The plate holds 96 pipetting nozzles up against their sealing mat and sets their pitch: 9 mm in an 8 x 12 grid, within 0.1 mm.

Datum: centre of the grid on the underside of the cylinder block above; z up. The block is 132 mm wide and reaches 42 mm forward and 43 mm rearward. Its two upright front edges are rounded to a radius of 4 mm. It has M2.5 threads at x 0 and ±36, y 0 and ±27, each with a 5 mm sleeve that sets the mat's squeeze, and 3 mm dowels at x ±45, y 0.

The nozzles hang through from above. Their flanges are 7 mm across, and the shank below is 5.66 mm at its thickest. Four 3.5 mm push rods slide through at x ±45, y ±18. They carry a stripper that returns flat against the plate's underside at z -6.

Stripping pulls each nozzle down with up to 5 N. The plate must come off from below with the head in place. It is wiped with 70% ethanol. Build rate is 200 a year.

Nozzle pitch is this plate's main duty, so all its holes are drilled and reamed from one zero in a milled 6061-T6 bar, then anodised.

The nozzle holes are 5.75 mm. That leaves 0.045 mm round the thickest part of the shank and a ledge 0.6 mm wide under the flange to carry the pull. Between neighbouring holes 3.25 mm of metal remains.

The plate fills the 6 mm between block and stripper. Its nine M2.5 screws go in from below, so the nozzles can be reached without taking the head off. Their heads sit in counterbores 5 mm wide and 2.7 mm deep. The heads are 2.5 mm high, so the stripper still closes flat. Each screw lies midway between four nozzles, and the counterbore leaves 1.0 mm to their holes; a wider one would thin that wall.

The push rods run in 3.8 mm holes with 0.15 mm all round. Two 3.02 mm holes slip over the block's dowels and line the nozzles up with their cylinders. The outline matches the block.

The part in CadQuery (millimetres):

```python
"""Nozzle plate. Its origin lies on its own underside, 6 mm below the underside of the block; z up."""

import cadquery as cq

CLEAR = {2: 2.4, 2.5: 2.9, 3: 3.4, 4: 4.5, 5: 5.5}
SINK = {2: 4.2, 2.5: 5, 3: 6, 4: 7.5, 5: 9}
SIDES = (-1, 1)


def pairs(x, *ys):
    """Places to the left and right of the middle."""
    return [(s * x, y) for y in ys for s in SIDES]


def row(pitch, count, middle=0):
    return [middle + pitch * (k - (count - 1) / 2) for k in range(count)]


DOWEL_SLIP = 3.02
GRID, COLUMNS, ROWS = 9, 12, 8  # pitch 9, wells 96
CHANNELS = [(x, y) for y in row(GRID, ROWS) for x in row(GRID, COLUMNS)]
HEAD_W = 132
HEAD_FRONT = -42
HEAD_BACK = 43
HEAD_R = 4
PLATE_DOWELS = pairs(5 * GRID, 0)
PLATE_SCREWS = [(x, y) for y in row(3 * GRID, 3) for x in row(4 * GRID, 3)]
NOZZLE_PLATE_T, NOZZLE_HOLE, NOZZLE_SCREW_SINK = 6, 5.75, 2.7
PUSH_RODS = pairs(5 * GRID, -2 * GRID, 2 * GRID)
PUSH_HOLE = 3.8


def head_block(thickness, back=HEAD_BACK):
    return (
        cq.Workplane("XY", origin=(0, HEAD_FRONT, 0))
        .box(HEAD_W, back - HEAD_FRONT, thickness, centered=(True, False, False))
        .edges("|Z and <Y")
        .fillet(HEAD_R)
    )


plate = (
    head_block(NOZZLE_PLATE_T)
    .faces(">Z")
    .workplane(origin=(0, 0, 0))
    .tag("top")
    .pushPoints(CHANNELS)
    .hole(NOZZLE_HOLE)
    .workplaneFromTagged("top")
    .pushPoints(PUSH_RODS)
    .hole(PUSH_HOLE)
    .workplaneFromTagged("top")
    .pushPoints(PLATE_DOWELS)
    .hole(DOWEL_SLIP)
    .faces("<Z")
    .workplane(origin=(0, 0, 0))
    .pushPoints(PLATE_SCREWS)
    .cboreHole(CLEAR[2.5], SINK[2.5], NOZZLE_SCREW_SINK)
)

result = plate
```
